In a tissue processor, a sliding cover lies on three wax baths and carries a waste tray in a runner. When the cover is drawn forward its rear end wants to lift, and this part holds it down.

Datum: top of the runner's right wall, at its outer face; x right, z up.

- The runner's wall is 1.5 mm thick and 200 mm long, with a lip folded 14 mm to the left along its top.
- A steel deck lies above, its underside at z = 36. Over the runner's left wall the deck is mostly cut away.
- Cover, runner and full tray weigh 9 kg, with their centre 94 mm behind the baths' front edge, over which they tip. The runner's rear end is 194 mm behind that edge.
- They must stay level when drawn out 150 mm, and slide freely.
- A side panel stands at x = 22.5.
- The surroundings are warm, with wax and solvent vapour. 600 a year.

Drawn out 150 mm, the load's centre hangs 56 mm in front of the edge while the runner's rear end is 44 mm behind it. The guide must then hold that end down with 88 x 56 / 44 = 112 N.

It is a channel of 1.5 mm DC01 sheet, laser-cut and folded, welded under the deck and powder coated with the cabinet. Its height of 34.5 mm fills the space under the deck except for 1.5 mm above the runner. That gap lets the cover slide freely, and is all that its rear end can rise on this side.

The upright web stands exactly over the runner's wall. The push therefore goes straight up into the deck and hardly bends the flanges. These are 14 mm wide: the upper one is the weld face, and the lower one matches the runner's lip. Drawn out 150 mm, the runner leans by 1.5 in 44, or 2 degrees, so that its lip bears on the guide with its rear edge.

At 200 mm the guide is as long as the runner, whose rear end thus stays under it through the whole 150 mm.

The model, in build123d:

```python
"""Cover guide. Hangs from the deck over the runner, and keeps the bath cover from tipping.

Drawn in its place in the cabinet: the datum, on top of the runner's right wall at its outer face, lies at x = 686, z = 722.5. y runs to the rear.
"""

from build123d import *

LEFT = (-1, 0, 0)
DOWN = (0, 0, -1)
UP = (0, 0, 1)
CUT, KEEP = Mode.SUBTRACT, Mode.INTERSECT
T = 1.5
RAIL_Z, DECK_Z = 724, 760
BATH_Z = (510, 645)
TRAY = (430, 228, 72)
TRAY_AT = (468, 141, BATH_Z[1] + 2 * T + 0.1)
RUNNER_X = [TRAY_AT[0] + side * (TRAY[0] / 2 + 2 * T) for side in (-1, 1)]
RUNNER_Y = (41, 241)
RUNNER_LIP = 14


def block(a, b, mode=Mode.ADD):
    """A box between two corners."""
    with Locations((Vector(a) + Vector(b)) / 2):
        Box(*(abs(q - p) for p, q in zip(a, b)), mode=mode)


a = (RUNNER_X[1], RUNNER_Y[0], RAIL_Z)
b = (RUNNER_X[1], RUNNER_Y[1], DECK_Z - T)
up = LEFT
flanges = dict.fromkeys((DOWN, UP), RUNNER_LIP)
t = T

up, zone = Vector(up), 2 * t

def inset(sides, by):
    return (Vector(a) - sum((Vector(s) * by for s in sides if sum(s) < 0), Vector()), Vector(b) - sum((Vector(s) * by for s in sides if sum(s) > 0), Vector()))

def edge(corners, side):
    (p, q), out = corners, Vector(side)
    return [v + out * (max(p.dot(out), q.dot(out)) - v.dot(out)) for v in (p, q)]

with BuildPart() as sheet:
    flat = inset(flanges, zone)
    block(flat[0], flat[1] + up * t)
    for k, (side, high) in enumerate(flanges.items()):
        p, q = edge(flat, side)
        with BuildSketch(Plane((p + q) / 2 + up * zone, side, Vector(side).cross(up))):
            Circle(zone)
            Circle(t, mode=CUT)
            Rectangle(zone, zone, align=(Align.MIN, Align.MAX), mode=KEEP)
        extrude(amount=(q - p).length / 2, both=True)
        p, q = edge(inset(list(flanges)[:k], t + 0.2), side)
        block(p + up * zone, q + up * high - Vector(side) * t)

result = sheet.part
```
